Mechanics want to carry one long tool on the side of a wheeled oil tank. It hangs upright by its head, with its shank through two equal holders, one above the other. Design the holder.

- The tank's wall is painted steel, 1.5 mm thick, 195 mm in outer radius.
- The shank is up to 40 mm across, and its axis is 221 mm from the tank's axis.
- Nothing may stick out beyond 260 mm from the tank's axis, so as not to catch on cars and door frames.
- The tool weighs up to 3 kg. Allow three times that for bumps, 90 N, downward at the holder's outermost point.

Hands and sleeves brush past it. Two go on each tank, 6,000 a year.

A U of flat bar is enough: it closes round the tool and uses the tank's wall as its fourth side. It is S235, 2 x 20 mm, bent once, tumbled to take off the sharp edges, then welded on and painted with the tank.

The inner radius is 23 mm about the tool's axis, so a 40 mm shank has at least 3 mm all round. Straight sides of 27 mm reach back to the wall. The outside of the crown is 246 mm from the tank's axis, inside the 260 mm limit.

The bar stands on edge against the load. Its two sides together have a section modulus of 2 × 2 × 20² / 6 = 267 mm³. With 90 N at the crown, 51 mm out from the wall, the stress is 17 MPa.

The part in CadQuery (millimetres):

```python
"""Side loop. The origin is on the tool's axis, at the loop's mid-height; the tank's axis is 221 mm away toward +y."""

from math import sqrt
import cadquery as cq

TANK_R = 195
STRAP_T = 2
LOOP_H = 20
LOOP_R = 23
LOOP_OUT = 221


def to_wall(x):
    """How far from the tank's middle its wall is, along a line x off centre."""
    return sqrt(TANK_R**2 - x**2)


LOOP_LEGS = [LOOP_OUT - to_wall(LOOP_R)] * 2
r = LOOP_R
legs = LOOP_LEGS
height = LOOP_H

result = (
    cq.Workplane("XY")
    .workplane(offset=-height / 2)
    .moveTo(-r - STRAP_T, legs[0])
    .lineTo(-r - STRAP_T, 0)
    .threePointArc((0, -r - STRAP_T), (r + STRAP_T, 0))
    .lineTo(r + STRAP_T, legs[1])
    .lineTo(r, legs[1])
    .lineTo(r, 0)
    .threePointArc((0, -r), (-r, 0))
    .lineTo(-r, legs[0])
    .close()
    .extrude(height)
)
```
